The rolling part of a welding robot's forearm links a reducer to the wrist. Its datum is the end face of the reducer's output, a spigot 112 mm across with twelve M5 threads on a 90 mm circle. The reducer's standing case ends 4 mm behind that face. On the face lie a shim and a liner's collar, 80 mm across and 5 mm thick together, which must be held and sealed; the liner's rim is 70 mm across. The wrist's flat face is 347 mm ahead, with eight M6 threads and two 6 mm dowels on a 146 mm circle. Cables fill the middle. Wrist and tool bend the link with 150 N m at rest and about 400 N m in a hard stop. Every kilogram loads the joints behind. A 6 mm pin, 96 mm off the axis, sets the zero. 100 a year.

Light and stiff means a thin round tube. I cast it in A356 round one core, 132 mm outside with 5 mm walls. Its section modulus is 61,000 mm³, so 400 N m gives 6.6 MPa; the wall is set by what sand casting fills well.

At the rear a web narrows the tube to a 70 mm hole. It fits 3 mm over the spigot, which centres it and leaves 1 mm to the standing case. The web is 13.5 mm thick, holds the liner's collar in a recess and has a groove for an O-ring. The worst M5 screw sees 4 × 400 / (12 × 0.09) = 1.5 kN. All twelve are driven from the front, through the open end.

There a flange 160 mm across and 16 mm thick meets the wrist, its screws outside the tube. A small lug at the rear carries the zero pin's hole. Both ends are machined, with 3 mm of stock.

The model, in CadQuery:

```python
"""Forearm tube, along z toward the wrist. The end face of the reducer's output lies at z = 305, and the wrist's face at z = 652."""

import math
import cadquery as cq

CLEAR = {3: 3.4, 4: 4.5, 5: 5.5, 6: 6.6, 8: 9, 10: 11, 12: 13.5, 16: 17.5, 20: 22}  # ISO 273 medium
DRAFT = 1.5  # on sand castings
LEAD_IN = 0.5  # chamfer at the mouth of a fit
OUT_Z, OUT_D, OUT_PCD, OUT_SCREW, OUT_COUNT = 25, 112, 90, 5, 12  # output of the J4 reducer
FIT = 0.04
RECESS = 3
TUBE_RING = (70, 2, 75.4, 1.5)
ELBOW_FACE = 210
J4_ZERO = (6, 96, 90)
J4_LUG = (9, 18)
J4_PLATE = 13
J4_HOUSING = 57
J4_SEAT = ELBOW_FACE + J4_PLATE + J4_HOUSING
TUBE_R_OUT, FOREARM_WALL, TUBE_END, TUBE_FLANGE_R, TUBE_FLANGE_T, TUBE_PCD, TUBE_HUB, TUBE_HOLE = 66, 5, 652, 80, 16, 146, 13.5, TUBE_RING[0]
LINER_COLLAR = (80, 3)
LINER_SHIM = 2

FOREARM_REAR, LINER_SEAT = J4_SEAT + OUT_Z - RECESS, LINER_SHIM + LINER_COLLAR[1]
OUTPUT_FACE = FOREARM_REAR + RECESS
LINER_FLOOR = OUTPUT_FACE + LINER_SEAT + 0.1


def forearm_outside():
    """Along z; parted through its axis."""
    r, flange = TUBE_R_OUT, TUBE_END - TUBE_FLANGE_T
    tube = (
        cq.Workplane("XZ")
        .polyline([
            (0, FOREARM_REAR), (r, FOREARM_REAR), (r, flange - 12), (r + 1.5, flange - 6),
            (r + 1, flange - 6), (r + 1, flange), (TUBE_FLANGE_R, flange), (TUBE_FLANGE_R, TUBE_END), (0, TUBE_END),
        ])
        .close()
        .revolve(360, (0, 0, 0), (0, 1, 0))
    )
    r_lug, length = J4_LUG
    root, tip = r - 20, J4_ZERO[1] + r_lug
    lug = (
        cq.Workplane("XZ", origin=(0, -root, FOREARM_REAR + 4 + length / 2))
        .placeSketch(cq.Sketch().rect(2 * (r_lug + 3), length).vertices().fillet(3))
        .extrude(tip - root, taper=DRAFT)
        .faces("<Y")
        .edges()
        .fillet(3)
    )
    return tube.union(lug)


def forearm_inside():
    """The bore, with the reducer's fit and the liner's seat at the rear."""
    inner, hub = TUBE_R_OUT - FOREARM_WALL, OUTPUT_FACE + TUBE_HUB
    r_fit, r_collar, r_ring, r_hole = (OUT_D + FIT) / 2, (LINER_COLLAR[0] + 0.4) / 2, TUBE_RING[2] / 2, TUBE_HOLE / 2
    r_back, cast, r_fillet = (OUT_PCD + 14) / 2, hub + 2, 8
    bend = r_fillet * math.sqrt(0.5)
    return (
        cq.Workplane("XZ")
        .moveTo(0, FOREARM_REAR)
        .lineTo(r_fit + LEAD_IN, FOREARM_REAR)
        .lineTo(r_fit, FOREARM_REAR + LEAD_IN)
        .lineTo(r_fit, OUTPUT_FACE)
        .lineTo(r_collar, OUTPUT_FACE)
        .lineTo(r_collar, LINER_FLOOR)
        .lineTo(r_ring, LINER_FLOOR)
        .lineTo(r_ring, LINER_FLOOR + TUBE_RING[3])
        .lineTo(r_hole, LINER_FLOOR + TUBE_RING[3])
        .lineTo(r_hole, hub)
        .lineTo(r_back, hub)
        .lineTo(r_back, cast)
        .lineTo(inner - r_fillet, cast)
        .threePointArc((inner - r_fillet + bend, cast + r_fillet - bend), (inner, cast + r_fillet))
        .lineTo(inner, TUBE_END - 45)
        .lineTo(inner - 4, TUBE_END - 25)
        .lineTo(inner - 4, TUBE_END)
        .lineTo(0, TUBE_END)
        .close()
        .revolve(360, (0, 0, 0), (0, 1, 0))
    )


def dowel_hole(x, d=6.02, depth=10):
    """A blind reamed hole in the wrist's face, with the drill's point below it."""
    r = d / 2
    pilot, bottom = r - 0.1, depth + 3
    return (
        cq.Workplane("XZ", origin=(x, 0, TUBE_END))
        .polyline([(0, 0), (r, 0), (r, -depth), (pilot, -depth), (pilot, -bottom), (0, -bottom - pilot * math.tan(math.radians(20)))])
        .close()
        .revolve(360, (0, 0, 0), (0, 1, 0))
    )


def make_forearm_tube():
    output_holes = (
        cq.Workplane("XY", origin=(0, 0, OUTPUT_FACE))
        .polarArray(OUT_PCD / 2, 180 / OUT_COUNT, 360, OUT_COUNT)
        .circle(CLEAR[OUT_SCREW] / 2)
        .extrude(TUBE_HUB + 2)
    )
    flange_holes = (
        cq.Workplane("XY", origin=(0, 0, TUBE_END))
        .polarArray(TUBE_PCD / 2, 22.5, 360, 8)
        .circle(CLEAR[6] / 2)
        .extrude(-(TUBE_FLANGE_T + 4))
    )
    # the tube is fitted half a turn round, which brings this lug in line with the pin's other hole, in the standing gear housing behind
    zero_hole = (
        cq.Workplane("XY", origin=(0, -J4_ZERO[1], FOREARM_REAR + 4))
        .circle(J4_ZERO[0] / 2)
        .extrude(J4_LUG[1] + 2)
    )
    return (
        forearm_outside()
        .cut(forearm_inside())
        .cut(output_holes)
        .cut(flange_holes)
        .cut(dowel_hole(TUBE_PCD / 2))
        .cut(dowel_hole(-TUBE_PCD / 2))
        .cut(zero_hole)
    )


result = make_forearm_tube()
```
